A supply stop is worked from outside by a threaded spindle, and this part closes the housing round it. The housing's boss face is the datum: 26.6 mm across, counterbored 20.8 mm wide and 2.7 mm deep for a 17.5 × 2 mm O-ring, then tapped M20 × 1.5 to 12.5 mm deep. The spindle is 10 mm round outside and has an M12 × 1 thread inside. Its 15 mm collar must come to rest 10 mm below the datum when fully open, so that it can never be screwed out, and it travels 3.4 mm inward from there. A 10 × 1.5 mm O-ring seals it. Water at 860 kPa, 1,720 on test, and up to 82 °C pushes the part outward with 290 N, or 580 N on test. Two go in each valve: 8,000 a year.

I turn it from 25.4 mm hexagon bar in brass C360, so the spanner flats come with the stock. The corners are trimmed to 27.6 mm.

The M20 shank reaches 10 mm into the housing, and its end face is the stop for the spindle's collar. Under the head a neck 17.6 mm in diameter leaves 1.6 mm for the 2 mm O-ring, a 20% squeeze, while the hexagon seats metal to metal on the boss.

The spindle's thread is 9.5 mm long, followed by a 10.1 mm bore with a groove 12.4 mm in diameter and 2 mm wide. That squeezes the 1.5 mm ring by 20% too.

The weakest section is between the neck and the M12 thread, 2.8 mm thick. It has 130 mm², so 580 N gives only 4.5 MPa.

CAD program (FreeCAD, mm):

```python
"""Bonnet. Z runs outward along the spindle from the valve's seat; the housing's boss face, the datum, is at z = 18."""

import math

import FreeCAD as App
import Part
from FreeCAD import Vector

GLAND_W = 2.7
FINE = 1
BONNET_D, BONNET_AF, BONNET_HEAD = 27.6, 25.4, (18, 25.7)
BONNET_THREAD = 20
BONNET_START = 8
BONNET_NECK = 17.6  # carries the O-ring
STEM_D = 10
STEM_RING, STEM_GLAND = 22.5, (12.4, 2)
STEM_THREAD = 12
STEM_TAPPED = 17.5


def rod(d, z0, z1):
    """A round from z0 up to z1."""
    return Part.makeCylinder(d / 2, z1 - z0, Vector(0, 0, z0))


corner = BONNET_AF / 2 / math.cos(math.pi / 6)
hexagon = Part.makePolygon([
    Vector(corner * math.cos(i * math.pi / 3), corner * math.sin(i * math.pi / 3), BONNET_HEAD[0])
    for i in range(7)
])
head = Part.Face(hexagon).extrude(Vector(0, 0, BONNET_HEAD[1] - BONNET_HEAD[0]))
# the round's seam is turned to a flat, so that it splits no corner
head = head.common(rod(BONNET_D, *BONNET_HEAD).rotated(Vector(0, 0, 0), Vector(0, 0, 1), 30))

thread = rod(BONNET_THREAD, BONNET_START, BONNET_HEAD[0] - GLAND_W)
thread = thread.makeChamfer(1, [e for e in thread.Edges if e.BoundBox.ZMax < BONNET_START + 0.1])

bonnet = thread.fuse(rod(BONNET_NECK, BONNET_HEAD[0] - GLAND_W, BONNET_HEAD[0])).fuse(head)
bonnet = bonnet.cut(rod(STEM_THREAD, BONNET_START, STEM_TAPPED))
bonnet = bonnet.cut(rod(STEM_THREAD - FINE, BONNET_START, STEM_TAPPED + 2))
bonnet = bonnet.cut(rod(STEM_D + 0.1, BONNET_START, BONNET_HEAD[1]))
bonnet = bonnet.cut(rod(STEM_GLAND[0], STEM_RING - STEM_GLAND[1] / 2, STEM_RING + STEM_GLAND[1] / 2))

result = bonnet
Part.show(result)
```
